The cap holds the fixed axle of a robot's hub motor against a suspension arm. Taking it off lets the wheel drop out.
- Axle: 16 mm diameter with two level flats 14 mm apart, each 7.7 mm wide, gripped over a length of 34 mm.
- Arm above: 34 mm wide, with its flat underside 0.5 mm above the axle's centre and a slot in it for the axle's upper half. It has four M6 threads, 14 mm deep, at 30 mm along the arm by 18 mm across, centred on the axle.
- The motor's peak torque of 15 N m must pass into the arm without the axle working loose, in both directions.
- The wheel carries 134 N at rest. Floors are wet at times.
- Screws are put in from below.
- 3,000 a year.

The axle must not rock on its flats, so preload settles the size. Four M6 screws at 9 N m give about 9/(0.2 x 0.006) = 7.5 kN each, 30 kN together. On a flat 7.7 mm wide, full contact lasts until 30 kN x 7.7/6 mm = 39 N m, well above the motor's 15.

That force bends the cap. Each side pulls 15 kN at about 13 mm from the middle of the flat's half. With 22 mm of height less a 6.5 mm slot, 15.5 mm remain: 196 N m / 1,361 mm³ = 144 MPa. 6061-T6 stands that, and it suits wet floors.

The top face stays 1 mm clear of the arm, so the screws always load the axle and never close on the arm. The cap is 50 mm long, which leaves 6.7 mm outside the 6.6 mm holes. It is milled from flat bar in two set-ups, with 6 mm corners.

CAD program (build123d, mm):

```python
"""Axle cap. z = 0 is its top face, 0.5 mm below the axle's centre."""

from build123d import *

CLEAR = {3: 3.4, 4: 4.5, 5: 5.5, 6: 6.6, 8: 9, 10: 10.5}  # clearance holes by thread
SIDES = (-1, 1)  # left, right
AXLE_D = 16
AXLE_FLATS = 14
ARM_W = 34
CAP_HALF = 25
ARM_CORNER = 6
CLAMP_GAP, CLAMP_PLAY, CAP_H = 1, 0.1, 22
CLAMP_SCREWS = (30, 18)
HIGH = (Align.CENTER, Align.CENTER, Align.MAX)


def holes(points, d):
    """Holes in the sketch that is being drawn."""
    with Locations(*points):
        Circle(d / 2, mode=Mode.SUBTRACT)


def grid(centre, pitch):
    """The corners of a rectangle of holes; two holes if one pitch is 0."""
    return sorted({(centre[0] + i * pitch[0] / 2, centre[1] + j * pitch[1] / 2) for i in SIDES for j in SIDES})


AXLE_SLOT = (AXLE_D + CLAMP_PLAY, (AXLE_FLATS - CLAMP_GAP) / 2)

with BuildPart() as cap:
    with BuildSketch():
        RectangleRounded(2 * CAP_HALF, ARM_W, ARM_CORNER)
        holes(grid((0, 0), CLAMP_SCREWS), CLEAR[6])
    extrude(amount=-CAP_H)
    Box(AXLE_SLOT[0], ARM_W, AXLE_SLOT[1], align=HIGH, mode=Mode.SUBTRACT)

result = cap.part
```
